Two halves make the little fingertip of a throw-away robot hand, and they shut in the ends of its tendon and of its rubber return band. For the left half, take the last joint's axis in the middle plane as datum, y toward the tip's end and x toward the pad. The right half is domed, 16 mm long, and reaches x = -4.8 to 5.8. It brings a 2.6 mm bollard at x = 1.4, y = 12.7, with a 1.94 mm peg that reaches 3 mm past the middle plane, a hook at y = 9.2 that catches at 2.4 mm, and a 2.6 mm post for the tendon at x = 2.1, y = 4.75, which reaches 1 mm past the middle plane. The 1 mm tendon comes in at x = 2.9, the band at x = -2.9. The line ends need 2.4 mm of width in all and pull with up to 48 N. The joint turns by 90° in a 7.2 mm bore, which ends 3.7 mm from the middle plane, in a cheek that starts 1.85 mm from that plane and has a radius of 4.8 mm. A lock pin slides in the pivot from the left, 1.3 mm inward from 2.6: a 5.3 mm head with four 1.34 mm slots from a radius of 1.53, loaded with 0.16 N m and backed by a 2.4 mm spring that runs on through the pivot. Its 1 mm string, 6.05 mm out, ends here in a bare nylon core of 0.3 mm. 1,000 a year.

The bollard would be a cantilever if this half did not hold its other end. A 3.8 mm boss with a 2 mm socket grips the peg over 1.2 mm between their lead-ins, and half the pull gives 24 / (1.94 x 1.2) = 10 MPa there. The boss starts 1.2 mm from the middle plane, so it also closes the room in which the two eyes lie.

The half is moulded in PA6, parted in the middle plane, and needs no slide. Its 7 mm trunnion has a 5.54 mm bore with four keys, 1.1 mm wide, for the lock pin, and the bore goes on at 2.8 mm for what lies behind the pin. The string is led through a short groove with a round end, 1.3 mm wide, at y = 7.2. From there its bare core passes a 0.5 mm hole in the 0.8 mm of wall between the groove's floor and the inside, and is knotted inside. A plain knot in the 0.3 mm core is about 1 mm across: it would slip through a hole as wide as the groove's end, with 0.3 mm to spare, but is 0.5 mm too wide for this one.

The right half's hook catches behind a 1.2 mm rib; a window in the side lets the mould form that catch, and later lets a pin free the hook. The outside follows the other half's dome, with a side wall of 1.6 mm.

CAD program (FreeCAD, mm):

```python
"""Little fingertip left."""

import math
import FreeCAD as App
import Part
from FreeCAD import Vector

DRAFT, SLIGHT = 1, 0.6  # degrees, on outer walls and on pockets, hooks and windows
TONGUE_R, TONGUE_T, SHOULDER = 4.6, 1.7, 4.9
TRUNNION_D, TRUNNION_TOP = 7, 3.6
HUB_R, CORD_ARM, CORD_WAY = 2.4, 2.9, 1.3
TIP_BOLLARD_X, EYE_ROOM_D, EYE_ROOM_W = 1.4, 4.4, 2.4  # the tip's peg holds tendon and return band
BAND_WAY = 1.8
BEAK_D, BEAK = 2.6, (2.1, 4.75)  # post for the tendon
STRING_FLOOR, STRING_WAY, KEEPER_TOP, ANCHOR = 5.5, 1.2, 7.5, 7.2
KNOT_HOLE_D = 0.5  # passes the string's bare core of 0.3, and holds its knot of about 1
CLUTCH_D, CLUTCH_PLAY = 5.3, 0.24  # the play is on diameters and across keys
CLUTCH_AT = 2.6
CLUTCH_STROKE = 1.3
KEYS, KEY_W, KEY_R = 4, 1.1, 1.65
BRAKE_SPRING_D = 2.4
LINK_WALL, SIDE_WALL, PEG_D, PEG_L, PEG_BOSS_D = 1.2, 1.6, 2, 3, 3.8
SNAP_CATCH, SNAP_RIB, LINK_HOOK_W = 2.4, 1.2, 2.8
HALF, BACK, PAD, CORNER = 6.3, 4.8, 5.8, 3
LENGTH, PEG_Y, HOOK_Y = 16, 12.7, 9.2


def sin(angle):
    return math.sin(math.radians(angle))


def cos(angle):
    return math.cos(math.radians(angle))


def tan(angle):
    return math.tan(math.radians(angle))


def span(x0, x1, y0, y1, start, end):
    return Part.makeBox(x1 - x0, y1 - y0, end - start, Vector(x0, y0, start))


def disc(d, place, start, end):
    return Part.makeCylinder(d / 2, end - start, Vector(place[0], place[1], start))


def inset(points, distance):
    """The corners of a counterclockwise polygon whose sides move inward by the distance."""
    corners = []
    for i, point in enumerate(points):
        before = Vector(0, 0, 1).cross((point - points[i - 1]).normalize())
        after = Vector(0, 0, 1).cross((points[(i + 1) % len(points)] - point).normalize())
        corners.append(point + (before + after) * (distance / (1 + before.dot(after))))
    return corners


def drafted(points, start, end, angle=DRAFT):
    """The polygon at height start, narrowing by the draft toward height end."""
    first = [p + Vector(0, 0, start) for p in points]
    last = [p + Vector(0, 0, end) for p in inset(points, abs(end - start) * tan(angle))]
    sides = [[first[i - 1], first[i], last[i], last[i - 1]] for i in range(len(points))]
    faces = [Part.Face(Part.makePolygon(loop + loop[:1])) for loop in [first, last] + sides]
    return Part.makeSolid(Part.makeShell(faces))


def link_bar(half, back, pad, corner, length):
    """The domed bar, with its two upper corners rounded."""
    straight = length - half
    lean = math.degrees(math.atan(sin(DRAFT)))
    z = half - corner
    inward = (corner + z * sin(lean)) / cos(lean)

    def on_corner(x, way, angle):
        return Vector(x + way * corner * cos(angle), straight, z + corner * sin(angle))

    middle = (90 + lean) / 2
    p = [on_corner(pad - inward, 1, angle) for angle in (lean, middle, 90)]
    b = [on_corner(inward - back, -1, angle) for angle in (90, middle, lean)]
    pad_foot, back_foot = Vector(pad, straight, 0), Vector(-back, straight, 0)
    end = Part.Face(Part.Wire([
        Part.LineSegment(back_foot, pad_foot).toShape(),
        Part.LineSegment(pad_foot, p[0]).toShape(),
        Part.Arc(*p).toShape(),
        Part.LineSegment(p[2], b[0]).toShape(),
        Part.Arc(*b).toShape(),
        Part.LineSegment(b[2], back_foot).toShape(),
    ]))
    bar = end.extrude(Vector(0, -straight, 0))
    dome = end.revolve(Vector(0, straight, 0), Vector(-1, 0, 0), 90)
    return bar.fuse(dome).removeSplitter()


# Seen from the side: shoulder and pad
pad, back, end = PAD + 1, -BACK - 1, LENGTH + 1
link_outline = [Vector(back, SHOULDER, 0), Vector(SHOULDER - 0.2, SHOULDER, 0), Vector(pad, pad + 0.2, 0),
                Vector(pad, end, 0), Vector(back, end, 0)]

# The outside of the half link, with its tongue and trunnion
skin = drafted(link_outline, 0, HALF + 1).common(link_bar(HALF, BACK, PAD, CORNER, LENGTH))
tongue = disc(2 * TONGUE_R, (0, 0), 0, TONGUE_T).fuse(span(-TONGUE_R, TONGUE_R, 0, SHOULDER + 1, 0, TONGUE_T))
trunnion = disc(TRUNNION_D, (0, 0), 0, TRUNNION_TOP - 0.3).fuse(
    Part.makeCone(TRUNNION_D / 2, TRUNNION_D / 2 - 0.3, 0.3, Vector(0, 0, TRUNNION_TOP - 0.3)))
skin = skin.fuse(tongue.removeSplitter()).fuse(trunnion).removeSplitter()

way = STRING_WAY / 2
skin = skin.cut(span(-way, way, SHOULDER - 1, ANCHOR, STRING_FLOOR, KEEPER_TOP))
clutch = disc(CLUTCH_D + CLUTCH_PLAY, (0, 0), CLUTCH_AT - CLUTCH_STROKE, TRUNNION_TOP)
key = span(KEY_R, KEY_R + CLUTCH_D / 2, -KEY_W / 2, KEY_W / 2, CLUTCH_AT - CLUTCH_STROKE, TRUNNION_TOP)
for k in range(KEYS):
    clutch = clutch.cut(key.rotated(Vector(0, 0, 0), Vector(0, 0, 1), 360 / KEYS * k))
skin = skin.cut(clutch)

# Two pockets, with the hook's rib between them
peg_place = (TIP_BOLLARD_X, PEG_Y)
depth = HALF - SIDE_WALL + 1
widening = depth * tan(SLIGHT)
a, b, c, d, e = inset(link_outline, LINK_WALL)
near = drafted([a, b, c, Vector(c.x, HOOK_Y, 0), Vector(a.x, HOOK_Y, 0)], 0, depth, SLIGHT)
far = drafted([Vector(a.x, HOOK_Y + SNAP_RIB, 0), Vector(c.x, HOOK_Y + SNAP_RIB, 0), d, e], 0, depth, SLIGHT)
beak_r, boss_r = (BEAK_D + 1.4) / 2, PEG_BOSS_D / 2
near = near.cut(Part.makeCone(beak_r, beak_r + widening, depth, Vector(*BEAK, 0)))
far = far.cut(Part.makeCone(boss_r, boss_r + widening, depth, Vector(*peg_place, 0)))
inner = link_bar(HALF - SIDE_WALL, BACK - LINK_WALL, PAD - LINK_WALL, CORNER - LINK_WALL, LENGTH - SIDE_WALL)

# The tendon passes between hub and beak, the return band behind the hub.
ways_end = HOOK_Y + SNAP_RIB + 0.2
cord_ways = span(-6, 7, -6, SHOULDER, 0, CORD_WAY / 2)
cord_ways = cord_ways.fuse(span(CORD_ARM - CORD_WAY / 2, CORD_ARM + CORD_WAY / 2, 0, ways_end, 0, CORD_WAY / 2))
cord_ways = cord_ways.fuse(disc(BEAK_D + 2 * CORD_WAY, BEAK, 0, CORD_WAY / 2)).removeSplitter()
cord_ways = cord_ways.cut(disc(2 * HUB_R, (0, 0), 0, CORD_WAY / 2))

half = skin.cut(near.common(inner)).cut(far.common(inner))
half = half.cut(cord_ways)
half = half.cut(span(-CORD_ARM - CORD_WAY / 2, CORD_WAY / 2 - CORD_ARM, SHOULDER - 0.1, ways_end, 0, BAND_WAY / 2))
half = half.cut(disc(BRAKE_SPRING_D + 0.4, (0, 0), 0, TRUNNION_TOP))
half = half.cut(disc(CORD_WAY, (0, ANCHOR), STRING_FLOOR, KEEPER_TOP))
half = half.cut(disc(KNOT_HOLE_D, (0, ANCHOR), 2, KEEPER_TOP))

# Each post is whole on the right half, so that no seam lies under the tendon; the left half backs the beak's end.
half = half.cut(disc(BEAK_D + 0.08, BEAK, 0, CORD_WAY / 2 + 0.42))

# In a tip the peg's root is a bollard, and the boss of the other half shuts the eyes in.
sunk = EYE_ROOM_W / 2
half = half.cut(disc(EYE_ROOM_D, peg_place, 0, sunk))
socket = disc(PEG_D, peg_place, sunk, PEG_L + 0.4).fuse(
    Part.makeCone(PEG_D / 2 + 0.15, PEG_D / 2, 0.3, Vector(*peg_place, sunk)))
half = half.cut(socket)

# Where the mould reaches through the wall to the rib; a pin in it frees the hook
x = LINK_HOOK_W / 2 + 0.3
window = [Vector(-x, HOOK_Y - 0.2, 0), Vector(x, HOOK_Y - 0.2, 0), Vector(x, ways_end, 0), Vector(-x, ways_end, 0)]
half = half.cut(drafted(window, HALF + 0.1, SNAP_CATCH - 0.05, SLIGHT)).removeSplitter()

result = half.mirror(Vector(0, 0, 0), Vector(0, 0, 1))
Part.show(result)
```
